Bare fibres and their splices need a covered place in the middle of a patch panel's drawer. Datum: centre of the mounting line, at floor level; x across, y to the rear; mm.

- M3 standoffs, 4.2 across and 3.8 high, at x ±21.5, with 7 mm washers. A spare one at x 0 must be cleared.
- 24 splice protectors, 2.4 to 3 across, 40 to 60 long.
- Fibre tubes arrive at all four corners and are tied there, with ties passing underneath. Fibre bends at 30 radius or more and must not spring out.
- Lid, 1.5 thick: 2.5 pins at x ±61, y 49.6, z 15.25 snap in and turn. A tongue 2.5 wide, reaching y -50.8, top at z 16, must be held shut and freed by a finger.
- Room: x ±116, z 36.
- Light handling loads, indoors; 10,000 a year.

Springy fingers, clips and a catch in one part call for an injection moulding, in ABS with 1.5 mm walls. The pan is 158 mm long and 13 mm high, and its inside is about 89 mm wide, which leaves room for loops of 40 mm radius.

Twelve splice places hold protectors two deep. Each has two pairs of springy fingers, staggered so that they have room to spread. A centred 40 mm protector reaches only one pair, so its grip needs a test.

Ten tabs keep the fibre down. Windows in the floor let the mould form the undersides of tabs, nibs and catch without slides. Only the two hinge clips need them. The clips' throat is 1.8 mm and the bore 2.8, so the 2.5 mm pins snap in and turn.

Feet 1.5 mm high leave space for ties under the floor. At the front, a barb on a thin upright arm hooks 0.7 mm over the lid's tongue.

The model, in CadQuery:

```python
"""Splice tray. z = 0 is the underside of its floor, FOOT_H above the drawer's floor, from which the brief measures."""

import math

import cadquery as cq

SIDES = (-1, 1)
T = 1.21
STANDOFF_L = 5
WALL, DRAFT, FLOOR_R = 1.5, 1, 0.6
BOSS_D, BOSS_HOLE, BOSS_H = 7.5, 4.5, STANDOFF_L - T + 0.2  # just proud of its standoff, so that the screw clamps it
TRAY_X, TRAY_Y = 79, 46.3
TRAY_H = 13
FOOT_D, FOOT_H, FOOT_X, FOOT_Y = 3, 1.5, 61, 44  # the feet leave room for cable ties under the floor
MIDDLE_FOOT = (0, 9)  # what is left of the sprue
FEET = [MIDDLE_FOOT, *[(x, s * FOOT_Y) for x in (-FOOT_X, 0, FOOT_X) for s in SIDES]]
END_R, ENTRY_X, ENTRY_W = 62.5, 77.7, 13
BULGE_Y, BULGE_X, BULGE_ROOT = 48.6, 40, 47.5
TIE_HOLE, TIE_AT, TIE_PITCH = (3.4, 2.4), (71, 39.8), (5.5, 4.5)
TRAY_SCREW_X, TRAY_HOLE, TRAY_HOLES_X = 21.5, 5.3, (-45, -35, 0, 35, 45)
COMB_X, COMB_Y, COMB_L, COMB_W, COMB_RIB = 19.5, 27.8, 15, 30, 1.2
SPLICES, SPLICE_PITCH = 6, 4.4
COMB_WINDOWS, COMB_WINDOW_W = ((-4.4, 5.2), (4.1, 6.2)), 2.2
COMBS = [cq.Location((s * COMB_X, y, 0), (0, 0, 1), 90 - 90 * s) for s in SIDES for y in (-COMB_Y, COMB_Y)]
BED_X, BED_Z = -0.4, 6  # protectors of 2.4 to 3 lie two deep on this rib, high enough for the fingers to spring
FINGER_L, FINGER_T, FINGER_GAP, FINGER_LEAN, FINGER_TOP = 4.6, 0.9, 3.1, 3, TRAY_H - 0.2  # 2.3 apart at the lower one
NIB_Z, NIB_LAND, NIB_GAP, NIB_MOUTH = 11.4, 0.5, 1.3, 2.5
TAB_T, TAB_R, TAB_GAP, TAB_REACH = 1.5, 2.8, 1.6, 18
SIDE_TAB, END_TAB, HOOK_TAB = (51, 38.5), (64.3, 15.7), (53.5, 0)  # centres of the tabs' round tips
END_TAB_TURN, END_TAB_FLARE = 15, 13
HOOK_X, HOOK_W, HOOK_T = 49.3, 16, 1.7
WINDOW_BITE = 0.42  # a window cuts so far into its wall, which gives that face draft
HINGE_X = 61
HINGE_Y = 49.6
HINGE_Z = TRAY_H + WALL / 2
CLIP_BORE = 2.8
CLIP_THROAT = 1.8
CLIP = (3.4, 5.4)
CLIP_SLIT, CLIP_ROOT, CLIP_TOP = 1.2, 4.5, HINGE_Z + 1.8
CATCH_Y = 51.7
CATCH_W = 11.5
CATCH_T = 1.6
CATCH_FOOT = 9.5
BARB, BARB_W, BARB_H, BARB_Z, BARB_WINDOW = 0.7, 3, 2, TRAY_H + WALL + 0.3, (3.6, 1.9)
TONGUE_Y = 50.8


def drafted_down(outline, top, depth):
    """A prism that narrows downward from z = top, with its corners and lower edges rounded."""
    section = cq.Sketch().face(outline.val()).vertices().fillet(2 * FLOOR_R).reset()
    return (
        cq.Workplane("XY", origin=(0, 0, top))
        .placeSketch(section)
        .extrude(-depth, taper=DRAFT)
        .faces("<Z")
        .edges()
        .fillet(FLOOR_R)
    )


def screw_boss(body, places):
    """Adds a boss at each place; it sits round a standoff."""
    plane = cq.Workplane("XY", origin=(0, 0, -FOOT_H)).pushPoints(places)
    body = body.union(plane.circle(BOSS_D / 2).extrude(BOSS_H))
    plane = cq.Workplane("XY", origin=(0, 0, -FOOT_H)).pushPoints(places)
    return body.cut(plane.circle(BOSS_HOLE / 2).extrude(BOSS_H))


def tray_outline(inset=0):
    """Round ends, four corner entries, and sides that bulge; the entries stay open when it is inset."""
    side, bulge = TRAY_Y - inset, BULGE_Y - inset
    end, entry_x, entry_y = TRAY_X - inset, ENTRY_X + inset, TRAY_Y - ENTRY_W + inset
    root = TRAY_X - END_R + math.sqrt((END_R - inset) ** 2 - entry_y**2)
    right = [(root, entry_y), (entry_x, entry_y), (entry_x, side), (BULGE_ROOT, side), (BULGE_X, bulge)]
    back = right + [(-x, y) for x, y in right[::-1]]
    front = [(-x, -y) for x, y in back]
    return (
        cq.Workplane("XY")
        .polyline(back)
        .threePointArc((-end, 0), front[0])
        .polyline(front)
        .threePointArc((end, 0), back[0])
        .close()
    )


def tray_tabs(grow=0):
    """The ten tabs that keep fibres down; grown, the windows under them."""
    r = TAB_R + grow
    flare = math.radians(END_TAB_FLARE)
    near = (-r * math.sin(flare), r * math.cos(flare))
    far = (near[0] + TAB_REACH * math.cos(flare), near[1] + TAB_REACH * math.sin(flare))
    end_tab = (
        cq.Workplane("XY")
        .moveTo(*near)
        .threePointArc((-r, 0), (near[0], -near[1]))
        .lineTo(far[0], -far[1])
        .lineTo(*far)
        .close()
        .val()
    )
    end_places = [
        cq.Location((sx * END_TAB[0], sy * END_TAB[1], 0), (0, 0, 1), 90 - 90 * sx + sx * sy * END_TAB_TURN)
        for sx in SIDES
        for sy in SIDES
    ]
    hook_l = HOOK_TAB[0] - HOOK_X - HOOK_T / 2 + WINDOW_BITE
    inside = tray_outline(WALL - WINDOW_BITE).val()
    return (
        cq.Sketch()
        .push([(sx * SIDE_TAB[0], sy * (SIDE_TAB[1] + TAB_REACH / 2)) for sx in SIDES for sy in SIDES])
        .slot(TAB_REACH, 2 * r, 90)
        .push(end_places)
        .face(end_tab)
        .push([(s * HOOK_TAB[0], HOOK_TAB[1]) for s in SIDES])
        .circle(r)
        .push([(s * (HOOK_TAB[0] - hook_l / 2), HOOK_TAB[1]) for s in SIDES])
        .rect(hook_l, 2 * r)
        .reset()
        .clean()
        .face(inside, mode="i")
    )


def comb_windows(with_fingers):
    """Places and lengths of the combs' windows. Every other one has fingers, so that each pair has room to spread."""
    return [(comb * cq.Location((x, (i - (SPLICES - 1) / 2) * SPLICE_PITCH, 0)), length)
            for comb in COMBS for i in range(SPLICES)
            for n, (x, length) in enumerate(COMB_WINDOWS) if (i % 2 == n) == with_fingers]


def comb_window_sketch(with_fingers, width):
    """The combs' windows, all of one width."""
    sketch = cq.Sketch()
    for place, length in comb_windows(with_fingers):
        sketch = sketch.push([place]).rect(length, width)
    return sketch.reset()


def finger_pair():
    """Two fingers that lean together, with a lead-in above their nibs; a window opens the room between them."""
    right = [(NIB_GAP / 2, 0), (NIB_GAP / 2, NIB_Z + NIB_LAND), (NIB_MOUTH / 2, FINGER_TOP)]
    room = (
        cq.Workplane("YZ")
        .polyline(right + [(-y, z) for y, z in right[::-1]])
        .close()
        .extrude(FINGER_L, both=True)
    )
    return (
        cq.Workplane("XY")
        .rect(FINGER_L, FINGER_GAP + 2 * FINGER_T)
        .extrude(FINGER_TOP, taper=FINGER_LEAN)
        .cut(room)
    )


def tray_windows():
    """The room under the tabs, the fingers' nibs and the catch's barb, open to the underside."""
    under_tabs = cq.Workplane("XY").placeSketch(tray_tabs(TAB_GAP)).extrude(TRAY_H - TAB_T, taper=DRAFT)
    under_nibs = (
        cq.Workplane("XY")
        .placeSketch(comb_window_sketch(True, FINGER_GAP))
        .extrude(NIB_Z, taper=FINGER_LEAN)
    )
    under_barb = (
        cq.Workplane("XY")
        .moveTo(0, -CATCH_Y + CATCH_T / 2 - WINDOW_BITE + BARB_WINDOW[1] / 2)
        .rect(*BARB_WINDOW)
        .extrude(BARB_Z, taper=DRAFT)
    )
    return under_tabs.union(under_nibs).union(under_barb)


def clip_opening():
    """A hinge clip's lead-in, throat, bore and slit, seen along x."""
    slit_h = HINGE_Z - CLIP_ROOT
    slit = (
        cq.Workplane("YZ", origin=(0, HINGE_Y, CLIP_ROOT + slit_h / 2))
        .rect(CLIP_SLIT, slit_h)
        .extrude(TRAY_X, both=True)
        .edges("|X")
        .fillet(CLIP_SLIT / 3)
    )
    return (
        cq.Workplane("YZ", origin=(0, HINGE_Y, HINGE_Z))
        .circle(CLIP_BORE / 2)
        .extrude(TRAY_X, both=True)
        .polyline([(0, -0.2), (CLIP_THROAT, 2.6), (-CLIP_THROAT, 2.6)])
        .close()
        .extrude(TRAY_X, both=True)
        .moveTo(0, CLIP_BORE / 2)
        .rect(CLIP_THROAT, CLIP_BORE)
        .extrude(TRAY_X, both=True)
        .union(slit)
    )


# Pan, open at the four corner entries
tray = tray_outline().extrude(TRAY_H, taper=DRAFT)
tray = tray.cut(drafted_down(tray_outline(WALL), TRAY_H, TRAY_H - WALL))

# Splice combs: a bed between two end ribs, and a pair of fingers for each place
comb_ribs = (
    cq.Sketch()
    .push([comb * cq.Location((BED_X, 0, 0)) for comb in COMBS])
    .rect(COMB_RIB, COMB_W)
    .push([comb * cq.Location((0, s * COMB_W / 2, 0)) for comb in COMBS for s in SIDES])
    .rect(COMB_L, COMB_RIB)
    .reset()
    .clean()
)
tray = tray.union(
    cq.Workplane("XY", origin=(0, 0, WALL)).placeSketch(comb_ribs).extrude(BED_Z - WALL, taper=DRAFT)
)
pair = finger_pair().val()
tray = tray.union(cq.Workplane("XY").newObject([pair.moved(place) for place, _ in comb_windows(True)]))

# Posts of the two inner tabs
tray = tray.union(
    cq.Workplane("XY")
    .pushPoints([(s * HOOK_X, 0) for s in SIDES])
    .rect(HOOK_T, HOOK_W)
    .extrude(TRAY_H, taper=DRAFT)
)

# Catch: a foot, a springy arm and a barb with a ramp
tray = tray.union(
    cq.Workplane("XY", origin=(0, -CATCH_Y, 0))
    .box(CATCH_FOOT, CATCH_Y - TRAY_Y, WALL, centered=(True, False, False))
)
tray = tray.union(
    cq.Workplane("XY", origin=(0, -CATCH_Y, 0))
    .rect(CATCH_W, CATCH_T)
    .extrude(BARB_Z + BARB_H, taper=DRAFT / 2)
)
tip = CATCH_Y - TONGUE_Y + BARB
tray = tray.union(
    cq.Workplane("YZ", origin=(0, -CATCH_Y, BARB_Z))
    .polyline([(0, 0), (tip, 0), (tip, BARB_H / 4), (CATCH_T / 4, BARB_H), (0, BARB_H)])
    .close()
    .extrude(BARB_W / 2, both=True)
)

# Hinge clips, slit so that the pins snap in
tray = tray.union(
    cq.Workplane("XY")
    .pushPoints([(s * HINGE_X, HINGE_Y) for s in SIDES])
    .rect(*CLIP)
    .extrude(CLIP_TOP, taper=DRAFT)
)
clip_foot = HINGE_Y - TRAY_Y + WALL / 2
tray = tray.union(
    cq.Workplane("XY")
    .pushPoints([(s * HINGE_X, HINGE_Y - clip_foot / 2) for s in SIDES])
    .rect(CLIP[0], clip_foot)
    .extrude(CLIP_ROOT, taper=DRAFT)
)
tray = tray.cut(clip_opening())

# Tabs over their windows
tray = tray.union(
    cq.Workplane("XY", origin=(0, 0, TRAY_H - TAB_T)).placeSketch(tray_tabs()).extrude(TAB_T)
)
tray = tray.cut(tray_windows())

# Holes in the floor
ties = [
    (sx * TIE_AT[0] + tx * TIE_PITCH[0] / 2, sy * TIE_AT[1] + ty * TIE_PITCH[1] / 2)
    for sx in SIDES
    for sy in SIDES
    for tx in SIDES
    for ty in SIDES
]
tray = tray.cut(
    cq.Workplane("XY").pushPoints(ties).rect(*TIE_HOLE).extrude(WALL).edges("|Z").fillet(0.8)
)
tray = tray.cut(
    cq.Workplane("XY").pushPoints([(x, 0) for x in TRAY_HOLES_X]).circle(TRAY_HOLE / 2).extrude(WALL)
)
tray = tray.cut(
    cq.Workplane("XY").placeSketch(comb_window_sketch(False, COMB_WINDOW_W)).extrude(WALL)
)

# It stands on seven feet and on its two screw bosses
tray = tray.union(
    cq.Workplane("XY", origin=(0, 0, -FOOT_H)).pushPoints(FEET).circle(FOOT_D / 2).extrude(FOOT_H)
)
tray = screw_boss(tray, [(s * TRAY_SCREW_X, 0) for s in SIDES])

result = tray
```
